- Housing of a hand-turned propane tap on an outdoor burner. It takes the hose, guides the needle and holds the jet.
- Datum: outer face of the burner's end wall; z outward.
- The wall is 10 mm thick and tapped M10 × 1. A 3 mm lock nut sits on it.
- Jet: M6 × 0.75, 5 mm shank, 1.4 mm bore, screwed in from the inner end, at z = -10.
- Hose: 8 mm bore, clipped, square to z. Gas at 37 mbar; tested at 150. A tug of 50 N.
- Needle: M6 × 0.75 thread, cone of 20 degrees half angle, 3.5 across at z = 10.5 when shut, lifting 2.5 mm. Its 4.5 × 1.2 O-ring sits in a 4.5 mm groove at z = 24.5 to 26.2 when shut.
- Gland nut: M10 × 0.75, from z = 22.5, bottoming at z = 30.
- Outdoors, up to about 65 °C. 20,000 a year.

Putting the hose barb on the body saves a gas joint, and the tee that results suits a hot forging in CW617N brass, parted in the plane of the tee. Barb, nose and gland end are then turned.

The barb has three ridges, 9.5 mm over an 8 mm root, to stretch the hose. A 50 N tug at its end bends the root, bored 4 mm, to about 20 MPa.

Inside, a 3.5 mm reamed seat leads to a 3.3 mm passage, over five times the jet's area, so the jet sets the full flow. A 6.4 mm gallery feeds gas all round the needle. Six millimetres of thread guide it.

The O-ring runs in a smooth 6.4 mm bore, squeezed by a fifth. The bore is long enough for the full lift and flares to 7 mm at the mouth, so that the ring enters uncut. The thin spot is here: about 1.3 mm of brass under the gland thread, and 1 mm at the mouth, so the gland nut must be tightened gently.

The part in FreeCAD (millimetres):

```python
"""Valve body."""

import FreeCAD as App
import Part
from FreeCAD import Vector
from math import atan2, cos, hypot, radians, sin, tan

BARREL_D, BARREL_Z, BODY_END = 10, 5.3, 30
BARB_Z, BARB_LENGTH, BARB_D, BARB_ROOT_D, BARB_TIP_D = 14, 23.5, 9.5, 8, 8.4  # for LPG hose of 8 mm bore
BARB_RIDGES, BARB_PITCH, BARB_LAND, BARB_BLEND = (10, 14, 18), 4, 0.6, 0.8
BARB_BORE = 4
NOSE_D = 10
NOSE_END = -10
RELIEF_Z = 3.8
RELIEF_DEPTH = 0.7
INJECTOR_D = 6
INJECTOR_PITCH = 0.75
INJECTOR_THREAD, INJECTOR_PILOT = 6.5, 8  # its hole in the nose
SEAT_D, SEAT_Z, SEAT_LENGTH, PASSAGE_D = 3.5, 10.5, 3, 3.3  # the seat is reamed
GALLERY_D, GALLERY = 6.4, (11.5, 16.2)  # the barb feeds a ring of gas round the needle
SPINDLE_D = 6
SPINDLE_BORE = 5.25
BOX_D = 6.4
BOX_Z = 22.2
BOX_MOUTH_D, BOX_LEAD = 7, 0.8  # lead-in for the O-ring
DRILL_POINT = 1 / tan(radians(59))


def turned(*points):
    """A solid of revolution about z, from (radius, z) points."""
    outline = [Vector(r, 0, z) for r, z in points]
    face = Part.Face(Part.makePolygon(outline + outline[:1]))
    return face.revolve(Vector(0, 0, 0), Vector(0, 0, 1), 360)


def rod(diameter, start, end):
    return Part.makeCylinder(diameter / 2, end - start, Vector(0, 0, start))


def drilled(diameter, mouth, floor):
    """A hole drilled down z, with the drill's point below its floor."""
    return turned((0, mouth), (diameter / 2, mouth), (diameter / 2, floor), (0, floor - diameter / 2 * DRILL_POINT))


def barb():
    """Drawn along z from the barrel's axis: three ridges with coves between them, and a tapered end."""
    root, crest, tip, land = BARB_ROOT_D / 2, BARB_D / 2, BARB_TIP_D / 2, BARB_LAND / 2
    first, *_, last = BARB_RIDGES

    # the first ridge rises from the root in an arc tangent to it
    foot = first - BARB_PITCH / 2
    rise, run = crest - root, first - land - foot
    radius = hypot(rise, run) ** 2 / (2 * rise)
    half = atan2(rise, run)
    middle = Vector(root + radius * (1 - cos(half)), 0, foot + radius * sin(half))

    profile = [
        Part.LineSegment(Vector(0, 0, 0), Vector(root, 0, 0)),
        Part.LineSegment(Vector(root, 0, 0), Vector(root, 0, foot)),
        Part.Arc(Vector(root, 0, foot), middle, Vector(crest, 0, first - land)),
    ]
    for z in BARB_RIDGES[:-1]:
        profile.append(Part.LineSegment(Vector(crest, 0, z - land), Vector(crest, 0, z + land)))
        profile.append(
            Part.Arc(
                Vector(crest, 0, z + land),
                Vector(root, 0, z + BARB_PITCH / 2),
                Vector(crest, 0, z + BARB_PITCH - land),
            )
        )
    end = Part.makePolygon([
        Vector(crest, 0, last - land),
        Vector(crest, 0, last + 1),
        Vector(tip, 0, BARB_LENGTH - 0.5),
        Vector(tip - 0.5, 0, BARB_LENGTH),
        Vector(0, 0, BARB_LENGTH),
        Vector(0, 0, 0),
    ])
    wire = Part.Wire([curve.toShape() for curve in profile] + end.Edges)
    return Part.Face(wire).revolve(Vector(0, 0, 0), Vector(0, 0, 1), 360)


def on_barb(shape):
    """Lay a shape drawn along z on the barb's axis."""
    return shape.rotated(Vector(0, 0, 0), Vector(0, 1, 0), 90).translated(Vector(0, 0, BARB_Z))


nose, relief, barrel = NOSE_D / 2, NOSE_D / 2 - RELIEF_DEPTH, BARREL_D / 2
body = turned(
    (0, NOSE_END), (relief, NOSE_END), (nose, NOSE_END + RELIEF_DEPTH), (nose, RELIEF_Z - RELIEF_DEPTH), (relief, RELIEF_Z),
    (relief, BARREL_Z), (barrel - 0.4, BARREL_Z), (barrel, BARREL_Z + 0.4), (barrel, BODY_END - 0.5), (barrel - 0.5, BODY_END), (0, BODY_END),
)
body = body.fuse(on_barb(barb()))
body = body.makeFillet(BARB_BLEND, [edge for edge in body.Edges if isinstance(edge.Curve, Part.BSplineCurve)])
body = body.cut(drilled(SPINDLE_BORE, BODY_END, SEAT_Z + (SPINDLE_BORE - SEAT_D) / 2 * DRILL_POINT))
body = body.cut(
    drilled(INJECTOR_D - INJECTOR_PITCH, 0, -INJECTOR_PILOT)
    .rotated(Vector(0, 0, 0), Vector(1, 0, 0), 180)
    .translated(Vector(0, 0, NOSE_END))
)
body = body.cut(rod(INJECTOR_D, NOSE_END, NOSE_END + INJECTOR_THREAD))
for diameter, z in ((PASSAGE_D, NOSE_END), (SEAT_D, SEAT_Z - SEAT_LENGTH), (SPINDLE_D, GALLERY[0]), (BOX_D, BOX_Z)):
    body = body.cut(rod(diameter, z, BODY_END))
body = body.cut(rod(GALLERY_D, *GALLERY))
body = body.cut(Part.makeCone(BOX_D / 2, BOX_MOUTH_D / 2, BOX_LEAD, Vector(0, 0, BODY_END - BOX_LEAD)))
body = body.cut(on_barb(drilled(BARB_BORE, BARB_LENGTH, 1)))

result = body.removeSplitter()
Part.show(result)
```
